Every stroke of a pneumatic slide ends on this elastic nose, which sits in a steel stop and meets a flat steel button.
- Energy: 0.45 J per blow, while the air goes on pushing with 589 N.
- Give: the slide has 3.5 mm of room past its end position. Under air alone it should settle by no more than 1 mm.
- Seat, from its mouth: 13 mm bore to 10 mm deep; an 11.6 mm lip for 1.5 mm; a 12.4 mm groove for the last 2 mm, closed behind.
- If overloaded, the nose may go flush with the stop's rim, which then takes the load. It must not be pinched there.
- Pushed in by hand; must not fall out.
- Indoors, near grease; 3,000 a year.

The buffer has to be soft enough to take the blow and stiff enough to hold the air. I choose TPU of 55 Shore D, about 100 MPa in compression, and mould it.

It is a tube of about 11 mm with a 4 mm hole, 16.5 mm long, standing 3 mm out of its seat. The lowest 3.5 mm are held by lip and groove, so 13 mm work. With 86 mm² of section that is 100 × 86 / 13 = 660 N/mm. Air settles it by 0.9 mm. The blow takes it to about 2.3 mm, to be confirmed by test.

TPU hardly changes its volume, so it needs somewhere to go. Pressed flush, the buffer fills 84 % of its seat, with room in the hole and around the nose. The 12.4 mm bead snaps past the lip, helped by a 0.8 mm lead on its edge. The body tapers from 11.4 to 11 mm, so it leaves the mould easily.

The model, in build123d:

```python
"""Buffer. Its foot, on the floor of the seat, lies at z = 0 and its nose points up; the seat's mouth is at z = 13.5."""

from build123d import *

BUFFER_SEAT_L = 13.5
BUFFER_PROUD = 3
BUFFER_ROOT_D, BUFFER_NOSE_D, BUFFER_HOLE_D = 11.4, 11, 4
BEAD_D = 12.4
BEAD_L = 2
BEAD_LEAD = 0.8


def half_section(points):
    """A turned shape's half section, from (diameter, z) corners."""
    return Plane.XZ * Face(Wire.make_polygon([(d / 2, z) for d, z in points]))


# The stop's elastic nose
length = BUFFER_SEAT_L + BUFFER_PROUD
with BuildPart() as buffer:
    revolve(half_section([(0, 0), (BEAD_D - 2 * BEAD_LEAD, 0), (BEAD_D, BEAD_LEAD), (BEAD_D, BEAD_L), (BUFFER_ROOT_D, BEAD_L),
                          (BUFFER_NOSE_D, length), (0, length)]), Axis.Z)
    Hole(BUFFER_HOLE_D / 2)

result = buffer.part
```
